Please design the straight edge piece that holds the side safety bumper of a low driverless vehicle. It is fixed to the floor plate and takes the push when the bumper touches something.

Datum is the middle of the vehicle's length, at the bumper's lower edge. The bumper is 30 mm high and nothing may show above or below it. It clips into an aluminium rail whose flat back lies 725 mm from the vehicle's centreline. Seven M5 × 10 countersunk screws hold the rail, 300 mm apart from the middle outwards, 15 mm up. The rail's back is 3.5 mm thick.

The floor plate is 10 mm thick with its underside 6 mm up. Its edge will be cut to suit your piece and can be notched behind the screws. The end pieces start 995 mm either side of the middle. Quantity: 120 a year.

A flat bar on edge gives the rail a straight back and the floor plate something to be welded to. Stock 30 × 5 mm S235, sawn to 1,990 mm, fills the length between the end pieces and hides exactly behind the bumper.

The thickness follows from the screws. An M5 thread through 5 mm has six turns, enough for a rail that is mostly pushed against the bar. The screws reach 6.5 mm past the rail's back, so their tips stand 1.5 mm out behind, and the floor plate needs its notches there.

Seven holes at 300 mm pitch are tapped on the bar's centreline. The bar reaches 6 mm below the floor plate and 14 mm above it, which leaves room for a fillet weld on the upper side.

The model, in FreeCAD:

```python
"""Kerb side: the flat bar behind a side bumper, drawn lying flat.

x runs along the vehicle from the middle of its length; y runs up from the bar's mid-height, 15 above the bumper's lower edge;
z runs outward, from the floor plate's side at 0 to the rail's side at 5.
"""

import FreeCAD as App
import Part
from FreeCAD import Vector

SKIRT_SEAM = 995
BUMPER_H = 30
SIDE_RAIL_L = 1900
RAIL_PITCH = 300
KERB_T = 5
KERB_H = BUMPER_H


def rail_screws(length):
    spans = length // RAIL_PITCH
    return [((k - spans / 2) * RAIL_PITCH, 0) for k in range(spans + 1)]


def cut_circles(shape, spots, d):
    holes = [Part.makeCylinder(d / 2, KERB_T + 2, Vector(x, y, -1)) for x, y in spots]
    return shape.cut(holes)


kerb = Part.makeBox(2 * SKIRT_SEAM, KERB_H, KERB_T, Vector(-SKIRT_SEAM, -KERB_H / 2, 0))
kerb = cut_circles(kerb, rail_screws(SIDE_RAIL_L), 5)

result = kerb
Part.show(result)
```
